Half of a UV-C lamp's light goes up into a robot cleaner, where it is wasted and attacks plastics. This piece sends it down to the floor and also clamps the lamp. Datum: the tops of two posts, x along the lamp.

- Posts: 5 across, at (0, ±12.5), for 2.2 mm screws.
- Lamp: 4 across, 36 long, its axis 1.2 above the datum, with live ends.
- Two soft blocks carry the lamp, from x ±13 to ±17. Each is 14 wide at the lamp's axis and 8.8 wide at its top, 5.7 above the datum; press them down by about 0.3.
- Room: 7 mm upward, where a wheel motor lies above.
- 60,000 robots a year, one in each.

Bare aluminium reflects UV-C well, where paint or most plastics absorb it, so I use bright 1050 strip and leave it uncoated. The H14 temper is soft enough to bend sharply and stiff enough for this clamp at 0.4 mm.

The section is a channel: a flat roof with sides that slope out at about 57 degrees, which throw light downward and clear the blocks. The roof's inner face is 5.4 mm above the posts, so the blocks are squeezed by 0.3 mm. That leaves 2.2 mm between lamp and metal.

It is 32 mm long. It covers 3 mm of each block, enough to press on, and stops 2 mm short of the lamp's live ends.

Only the middle needs to reach the posts, so the feet narrow to tabs 10 mm wide with 2.5 mm holes. Blanking makes outline and holes together, and four bends follow, with an inside radius of 0.6 mm.

The part in FreeCAD (millimetres):

```python
"""Reflector."""

import FreeCAD as App
import Part
from FreeCAD import Vector
from math import atan2, cos, degrees, pi, radians, sin, tan

CLEAR_S = 2.5


def polar(r, angle, centre=(0, 0)):
    return centre[0] + r * cos(radians(angle)), centre[1] + r * sin(radians(angle))


LAMP_SCREWS = [(0, 12.5), (0, -12.5)]
REFLECTOR = (0.4, 0.6, [(15.5, 0.2), (8.5, 0.2), (5, 5.6), (-5, 5.6), (-8.5, 0.2), (-15.5, 0.2)])


def outline(*points):
    """A face on the YZ plane through corners (y, z) or (y, z, fillet radius)."""
    corners = [Vector(0, p[0], p[1]) for p in points]
    arcs, ends = [], []
    for k, p in enumerate(points):
        corner = corners[k]
        if len(p) == 3:
            back = (corners[k - 1] - corner).normalize()
            ahead = (corners[(k + 1) % len(corners)] - corner).normalize()
            half = back.getAngle(ahead) / 2
            start = corner + back * (p[2] / tan(half))
            end = corner + ahead * (p[2] / tan(half))
            middle = corner + (back + ahead).normalize() * (p[2] / sin(half) - p[2])
            arcs.append(Part.Arc(start, middle, end).toShape())
            ends.append((start, end))
        else:
            arcs.append(None)
            ends.append((corner, corner))
    edges = []
    for k, arc in enumerate(arcs):
        if arc:
            edges.append(arc)
        edges.append(Part.LineSegment(ends[k][1], ends[(k + 1) % len(ends)][0]).toShape())
    return Part.Face(Part.Wire(edges))


def bent(strip):
    """The edge view of a bent strip."""
    t, r, points = strip
    sides = []
    for way in (1, -1):
        side = []
        for k, p in enumerate(points):
            a, b = points[max(k - 1, 0)], points[min(k + 1, len(points) - 1)]
            before, after = atan2(p[1] - a[1], p[0] - a[0]), atan2(b[1] - p[1], b[0] - p[0])
            before, after = after if a == p else before, before if b == p else after
            turn = (after - before + pi) % (2 * pi) - pi
            corner = polar(way * t / 2 / cos(turn / 2), degrees(before + turn / 2) + 90, p)
            side.append((*corner, r if turn * way > 0 else r + t) if abs(turn) > 1e-9 else corner)
        sides += side[::way]
    return outline(*sides)


def across(face, x0, x1):
    """A face (y, z) extruded along x."""
    return face.translated(Vector(x0, 0, 0)).extrude(Vector(x1 - x0, 0, 0))


REFLECTOR_SIZE = (32, 10)
REFLECTOR_SKIRT = 10

long, tab = REFLECTOR_SIZE
reflector = across(bent(REFLECTOR), -long / 2, long / 2)
pockets = [
    Part.makeBox(long - tab / 2, 20 - REFLECTOR_SKIRT, 2, Vector(x, y, -1))
    for x in (-long, tab / 2)
    for y in (-20, REFLECTOR_SKIRT)
]
bores = [Part.makeCylinder(CLEAR_S / 2, 2, Vector(x, y, -1)) for x, y in LAMP_SCREWS]

result = reflector.cut(pockets + bores)
Part.show(result)
```
